The last layer of a transformer's high-voltage coil has no further layer outside to hold it. In a short circuit that layer is pushed outward at about 0.024 MPa, its small share of the push on the whole coil. We need something round the coil that keeps it in place: one a coil, 900 a year.

The coil is a rounded oblong, 300 mm wide and 469 mm deep, with 640 mm of copper height. The depth includes 11 mm by which its front is built out over a copper bar inside. Leads up to 8.7 mm thick leave its rear face, with their axes 10 mm below the copper's upper end. Neighbouring coils stand 12 mm apart, and boards must still be packed in between. On the outer side of each outer coil lies an end board, held by glass girdles round all three coils.

It sits in oil at up to 100 °C, in the coil's electric and magnetic field, so it may not conduct.

Metal is ruled out by the field, so the band is glass tape, wound tight over the finished coil and cured there. It then follows the coil's outline exactly and needs no joint.

The worst pull comes from the coil's 469 mm depth: 0.024 × 469 / 2 = 5.6 N for each millimetre of height. In a band 1 mm thick that is 5.6 MPa, little for cured glass tape. But a tight band presses inward only where it is curved. The long sides are flat over 238 mm, and there the layer leans through the band on the boards, which must be packed tight. One millimetre a side leaves 10 mm between neighbouring coils for the boards.

The band is 600 mm high and centred on the copper, so it stops 20 mm short of each end. The leads' lower edge lies about 14 mm below the copper's upper end, which leaves them some 6 mm clear of the band. It needs no cut-outs, and the tape runs round unbroken.

The part in CadQuery (millimetres):

```python
"""Coil band. Glass tape that holds the HV coil's last layer against the forces of a short circuit.

Its lower edge is on z = 0, 20 mm above the copper's lower end; the coil's rear face is toward +y.
"""

from math import acos, cos, sin, sqrt
import cadquery as cq

FORM_X, FORM_Y = 30, 99  # centres of the corners
BAR_T = 10
BAR_COVER_T = 1
LV_R = (46, 77)
HV_R = (93, 130)
HUMP = BAR_T + BAR_COVER_T  # the coil's front is built out by so much over a copper bar and its cover
HUMP_SLANT = acos(LV_R[1] / (LV_R[1] + HUMP))
COOLING_DUCT = 5
DUCT_BLEND = 2.5
COIL_BAND_H, COIL_BAND_T = 600, 1
COIL_R = HV_R[1] + COIL_BAND_T


def half_layer(r):
    """The +x half of a layer with that corner radius, as a solid. Its long side lies further in by two cooling ducts, which run round the coil's ends only; at -y it has the hump."""
    inset, crest = 2 * COOLING_DUCT, r - LV_R[1]
    blend = DUCT_BLEND * inset  # the long side's blend has a radius smaller by this than the corner's
    dx = blend - inset
    dy = sqrt(blend**2 - dx**2)  # from the corner's centre to the blend's
    side_x, side_y = FORM_X + r - inset, FORM_Y + dy
    corner_x, corner_y = FORM_X + r * dx / blend, FORM_Y + r * dy / blend
    bottom = -FORM_Y - r - HUMP
    return (
        cq.Workplane("XY")
        .moveTo(0, bottom)
        .lineTo(FORM_X, bottom)
        .tangentArcPoint((FORM_X + crest * sin(HUMP_SLANT), bottom + crest * (1 - cos(HUMP_SLANT))), relative=False)
        .lineTo(FORM_X + r * sin(HUMP_SLANT), -FORM_Y - r * cos(HUMP_SLANT))
        .tangentArcPoint((corner_x, -corner_y), relative=False)
        .tangentArcPoint((side_x, -side_y), relative=False)
        .lineTo(side_x, side_y)
        .tangentArcPoint((corner_x, corner_y), relative=False)
        .tangentArcPoint((FORM_X, FORM_Y + r), relative=False)
        .lineTo(0, FORM_Y + r)
        .close()
        .extrude(COIL_BAND_H)
    )


result = half_layer(COIL_R).cut(half_layer(HV_R[1])).mirror("YZ", union=True)
```
